Turning a key or thumbturn has to swing a crank that throws a deadbolt. Origin is the crank's axis; angles are anticlockwise from the direction away from the door's edge.

- Bearings: 8.6 mm holes in two 1.2 plates, 6.8 apart.
- Drive: a flat tailpiece, 5 x 1.5, passes through on the axis, 96 degrees clockwise of the arm or a quarter turn from there. It brings up to 1.5 N m.
- Crank pin: radius 17.5, swinging from 44 to 148 degrees. Its 3.4 mm collar turns in your piece, between two links 2.8 apart.
- Two 5 mm screws cross the space at (±11.75, 3.3).
- A 6.2 wide leaf spring lies flat, 5.1 below the axis, at both ends of the swing. It can be pushed 1.7 further down, with 18 N, and should snap the crank to either end.

With the bolt thrown, an intruder's push puts 790 N on the crank pin, straight toward the axis. 200,000 a year, greased, 100,000 cycles.

Journals, arm, cam and a shaped through-hole on one axis suit pressing and sintering: each level has one outline, and the die makes them all at once. The steel is then hardened for the cam and the bearings.

The journals are 8.45 mm. Two crossed slots of 5.2 x 1.7 mm take the tailpiece in either position and leave walls of 1.5 mm. The arm is 2.6 mm thick to run between the links, and its 3.5 mm eye also has a 1.5 mm wall.

The screws decide the arm's shape. It is waisted on both edges, and clears them by about 0.4 mm at the ends of the swing. The waist is 3.3 x 2.6 mm. The 790 N passes about 1.25 mm off its middle, which gives some 300 MPa in compression.

Opposite the arm, a cam nose with a 2.5 mm radius reaches 6.75 mm from the axis and pushes the leaf down 1.6 mm at mid-swing. Its flanks would come level only 2 degrees beyond each end, so the spring still presses the crank home there.

The part in CadQuery (millimetres):

```python
"""Crank hub, drawn with its arm along x: 44 degrees clockwise of where its swing starts."""

from math import cos, radians, sin
import cadquery as cq


def polar(r, angle):
    return r * cos(radians(angle)), r * sin(radians(angle))


PLAY = 0.2  # between stamped or cast faces that run on each other
TAIL_W = 5
TAIL_T = 1.5
CASE_T = 1.2
CASE_GAP = 6.8
CRANK_R, ARM_ANGLE, TURN = 17.5, 44, 104  # the last 3 degrees take crank and links past centre: the deadlock
EAR_ANGLE = -TURN / 2
JOURNAL_D = 8.45
CAM_R = 5
CAM_TIP = 2.5
OVERRUN = 2
CAM_FLANK = TURN / 2 + OVERRUN
ARM = [(0, -4.4), (10, -2.85, 10), (CRANK_R, -3.1), (16, 2.6), (12.6, 0.15, 3), (0, 3.6)]  # waisted to clear the screws
EYE_R, EYE_T, EYE_HOLE = 3.25, 2.6, 3.5  # at the arm's end


def outline(profile):
    """The face inside a profile."""
    points = [corner[:2] for corner in profile]
    face = cq.Sketch().polygon(points + points[:1])
    for x, y, r in [corner for corner in profile if any(corner[2:])]:
        face = face.reset().vertices(cq.selectors.NearestToPointSelector((x, y, 0))).fillet(r)
    return face.reset()


def cam_solid(half):
    """Cam of the hub. Its flanks come level only beyond the stops, so the leaf spring snaps the hub against either."""
    tip = (CAM_R - CAM_TIP) / cos(radians(CAM_FLANK))  # centre of the rounded tip
    x, y = polar(CAM_TIP, CAM_FLANK)
    return (
        cq.Workplane("XY")
        .moveTo(*polar(CAM_R, -CAM_FLANK))
        .lineTo(tip + x, -y)
        .threePointArc((tip + CAM_TIP, 0), (tip + x, y))
        .lineTo(*polar(CAM_R, CAM_FLANK))
        .threePointArc((-CAM_R, 0), polar(CAM_R, -CAM_FLANK))
        .close()
        .extrude(half, both=True)
        .rotate((0, 0, 0), (0, 0, 1), 270 - ARM_ANGLE - TURN / 2)
    )


half = (CASE_GAP - PLAY) / 2
side = [(0, half), (CAM_R, half), (CAM_R + 0.4, EYE_T / 2, 0.4), (2 * CRANK_R, EYE_T / 2)]  # the arm swells into the cam
section = outline(side + [(r, -z, *fillet_r) for r, z, *fillet_r in side[::-1]])

arm = cq.Workplane("XY").placeSketch(outline(ARM)).extrude(half, both=True)
eye = cq.Workplane("XY").pushPoints([(CRANK_R, 0)]).circle(EYE_R).extrude(half, both=True)
journal = cq.Workplane("XY").circle(JOURNAL_D / 2).extrude(CASE_GAP / 2 + CASE_T, both=True)

hub = (
    arm.union(eye)
    .intersect(cq.Workplane("XZ").placeSketch(section).revolve(360, (0, 0, 0), (0, 1, 0)))
    .union(cam_solid(half))
    .union(journal)
)

# openings
slot = cq.Workplane("XY").box(TAIL_W + PLAY, TAIL_T + PLAY, 2 * CASE_GAP)
for angle in (EAR_ANGLE - ARM_ANGLE, EAR_ANGLE - ARM_ANGLE + 90):
    hub = hub.cut(slot.rotate((0, 0, 0), (0, 0, 1), angle))
hub = hub.cut(cq.Workplane("XY").pushPoints([(CRANK_R, 0)]).circle(EYE_HOLE / 2).extrude(CASE_GAP, both=True))

result = hub
```
